Each blade of a robotic mower swings freely on one screw under a spinning disc, and the owner replaces blades with a hand tool.

- The blade is 0.8 mm thick with a 6.3 mm hole. It must swing without being clamped.
- The disc has a brass insert, thread M4, 8.1 mm deep, flush with its underside.
- At 2,850 rpm the blade pulls sideways with 26 N, and far harder when it meets a stone.
- The head drags through cut grass, sand and water.
- Four per mower: 120,000 a year.

The screw must be tight while the blade stays loose, so it needs a shoulder. I make it 6 mm wide and 1.2 mm long. It seats on the insert and leaves the 0.8 mm blade 0.4 mm of end play and 0.3 mm in its hole. The 26 N presses on 6 × 0.8 mm, or 5.4 MPa.

Above the shoulder a relief of 3.1 mm lets it seat fully before the M4 thread begins. The thread ends 8 mm above the seat, just inside the 8.1 mm insert.

With a plain thread, only friction would keep the screw tight while the blade knocks against it, and a screw that works loose throws its blade. So the thread has a nylon locking patch, 4 mm long, put on after plating. It resists turning even if the seat loses its clamping force. It begins 1.4 mm, or two threads, from the tip, so that the owner can start the screw by hand, and it lies wholly inside the insert. The patch wears, so new blades come with new screws.

The head is 9.6 mm wide, so the blade can't slip over it, and 3 mm high with a coned edge that grass slides past. A 3 mm hexagon socket, 2 mm deep, takes the owner's key.

At 120,000 a year cold heading forms head, socket and shoulder without chips, and the thread is rolled. Boron bolt steel is then hardened to class 8.8 and zinc plated.

The model, in FreeCAD:

```python
"""Blade screw. M4, with a shoulder that leaves the blade free."""

import math
import FreeCAD as App
import Part
from FreeCAD import Vector

BLADE_SHOULDER = (6, 1.2)
BLADE_SOCKET = (3, 2)
BLADE_RELIEF = (3.1, 2.3)


def profile(corners):
    """A face to revolve about z, from corners (r, z)."""
    points = [Vector(r, 0, z) for r, z in corners]
    return Part.Face(Part.makePolygon(points + points[:1]))


# The thread's nylon locking patch, from z = 3.8 to 7.8, isn't drawn
BLADE_SCREW = [(0, -3), (3, -3), (4.8, -1.6), (4.8, 0), (BLADE_SHOULDER[0] / 2, 0), (BLADE_SHOULDER[0] / 2, BLADE_SHOULDER[1]),
               (BLADE_RELIEF[0] / 2, BLADE_SHOULDER[1]), (BLADE_RELIEF[0] / 2, BLADE_RELIEF[1]), (2, BLADE_RELIEF[1]), (2, 8.7), (1.6, 9.2), (0, 9.2)]

screw = profile(BLADE_SCREW).revolve(Vector(0, 0, 0), Vector(0, 0, 1), 360)

radius = BLADE_SOCKET[0] / 2 / math.cos(math.pi / 6)
hexagon = [Vector(radius * math.cos(k * math.pi / 3), radius * math.sin(k * math.pi / 3), BLADE_SCREW[0][1]) for k in range(6)]
socket = Part.Face(Part.makePolygon(hexagon + hexagon[:1])).extrude(Vector(0, 0, BLADE_SOCKET[1]))

result = screw.cut(socket)
Part.show(result)
```
